Each side of a serving robot's ball-shaped head has an ear with a loudspeaker in it. This part holds the speaker, the ear's trim and the head's shells. Distances run outward from the head's centre along the ear axis.

- Inside: a metal bracket face at 128 mm with M3 threads on a 42 mm square and a 49 mm opening.
- Head shells: inside radius 171 mm, 3 mm thick, cut off flat at 159 mm. The front half is glued on. The rear half takes two 2.9 mm thread-forming screws, 27 degrees off the axis, 35 degrees above and below straight back.
- Trim ring: lies on a face at 164 mm. Its four spring fingers, 13 mm long, spread to 95 mm across at their barbs. Its own bore is 80 mm.
- Speaker: 52 mm square, holes on a 42 mm square, 32 mm deep. It should sit close under the trim's cap, which is a slotted grille, and use the head as its box.
- 300 a year.

Five neighbours meet here, on a sphere, a flat and a bore. That is a shape for printing, in a tough resin that takes thread-forming screws.

For the shells there is a flange, 2.5 mm thick, that follows their inside radius out to 84 mm from the axis. It gives glue a wide area in front. Behind it stand four bosses, two toward the back and two toward the front, so that one part fits either ear: the back two take the rear screws, and the front two stay empty.

The trim's fingers enter a 94 mm bore. A groove 9.8 mm below the face widens it to 96.4 mm, where the barbs snap out and can be prised free again.

The speaker stands on a baffle at 166 mm, 2 mm beyond the trim's face. At 79.4 mm across, the baffle fits inside the ring's bore and brings the cone close to the cap. A 49 mm opening lets the speaker's back sound into the head.

Four hollow columns run from the baffle to the bracket. One long M3 screw in each clamps speaker, housing and bracket together, so the screws squeeze columns and not a thin floor.

CAD program (CadQuery, mm):

```python
"""Ear housing."""

import cadquery as cq

CLEAR = {3: 3.4, 4: 4.5, 5: 5.5, 6: 6.6, 8: 9}  # clearance holes, ISO 273 medium; a hole of the screw's own size is tapped
PILOT = {2.2: 1.8, 2.9: 2.3}  # for thread-forming screws
WALL = 3
SEAM = 0.4
HEAD_R = 174
HEAD_SIDE = 159
EAR_BOSS_R = 70
EAR_BOSS_X = 164
EAR_R = 55
EAR_BORE = 47
EAR_FLANGE_R = 84
HEAD_SCREW_CONE = 27
HEAD_SCREW_TURN = 35
YOKE_X = 128
SPEAKER_CUT = 49
SPEAKER_HOLES = 42
EAR_FLOOR = 3
BAFFLE_R, BAFFLE_X = EAR_R - 15.3, EAR_BOSS_X + 2  # the baffle stands in the ear ring's bore, and leaves about 50 cm3 before the cone: the grille resonates above 4 kHz


def corners(x, y):
    return [(i * x, j * y) for j in (-1, 1) for i in (1, -1)]


def head_screw(turn, r):
    """A place at radius r from the head's middle, on a head screw's axis."""
    return (
        cq.Location((0, 0, 0), (0, 0, 1), turn)
        * cq.Location((0, 0, 0), (0, 1, 0), HEAD_SCREW_CONE)
        * cq.Location((0, 0, r))
    )


def holes(d, places, length=40):
    """Holes about the z of each place, as one cutter."""
    return cq.Workplane("XY").pushPoints(places).cylinder(length, d / 2)


def turned(*profile):
    """A solid about z from its half outline of (radius, z)."""
    return cq.Workplane("XZ").polyline(profile).close().revolve(360, (0, 0, 0), (0, 1, 0))


def catch_groove(bore, core=0.0):
    """The groove in a bore, under a face at z = 0, in which a trim ring's fingers catch. core: the radius that it leaves alone."""
    return turned((core, -9.8), (bore + 1.2, -9.8), (bore + 1.2, -13.5), (core, -13.5))


def make_ear_housing():  # about the ear axis, from the head's middle; the shells lie on its flange, and the speaker on its baffle, with the head as its box
    inner = HEAD_R - WALL
    turns = [HEAD_SCREW_TURN, -HEAD_SCREW_TURN, 180 + HEAD_SCREW_TURN, 180 - HEAD_SCREW_TURN]
    bolts = [(x, y, (YOKE_X + BAFFLE_X) / 2) for x, y in corners(SPEAKER_HOLES / 2, SPEAKER_HOLES / 2)]

    flange = (
        cq.Workplane("XY")
        .circle(EAR_FLANGE_R)
        .circle(EAR_BORE)
        .extrude(HEAD_SIDE + SEAM)
        .intersect(cq.Workplane("XY").sphere(inner))
        .cut(cq.Workplane("XY").sphere(inner - 2.5))
    )
    ring = turned(
        (SPEAKER_CUT / 2, YOKE_X),
        (EAR_BORE + 2, YOKE_X),
        (EAR_BORE + 2, HEAD_SIDE - 12),
        (EAR_BORE + 3.2, HEAD_SIDE - 10),
        (EAR_BORE + 3.2, HEAD_SIDE + SEAM),
        (EAR_BOSS_R, HEAD_SIDE + SEAM),
        (EAR_BOSS_R - 2, EAR_BOSS_X - 2),
        (EAR_BOSS_R - 7, EAR_BOSS_X),
        (EAR_BORE + 1, EAR_BOSS_X),
        (EAR_BORE, EAR_BOSS_X - 1),
        (EAR_BORE, YOKE_X + EAR_FLOOR),
        (BAFFLE_R, YOKE_X + EAR_FLOOR),
        (BAFFLE_R, BAFFLE_X - 0.5),
        (BAFFLE_R - 0.5, BAFFLE_X),
        (SPEAKER_CUT / 2, BAFFLE_X),
        (SPEAKER_CUT / 2, BAFFLE_X - EAR_FLOOR),
        (BAFFLE_R - 2, BAFFLE_X - EAR_FLOOR),
        (BAFFLE_R - 2, YOKE_X + EAR_FLOOR),
        (SPEAKER_CUT / 2, YOKE_X + EAR_FLOOR),
    )
    return (
        ring.union(flange)
        .union(holes(8, bolts, BAFFLE_X - YOKE_X))
        .union(holes(8, [head_screw(t, HEAD_R - WALL - 5) for t in turns], 8))
        .cut(catch_groove(EAR_BORE, BAFFLE_R + 1).translate((0, 0, EAR_BOSS_X)))
        .cut(holes(CLEAR[3], bolts, BAFFLE_X - YOKE_X))
        .cut(holes(PILOT[2.9], [head_screw(t, HEAD_R) for t in turns], 26))
    )


result = make_ear_housing()
```
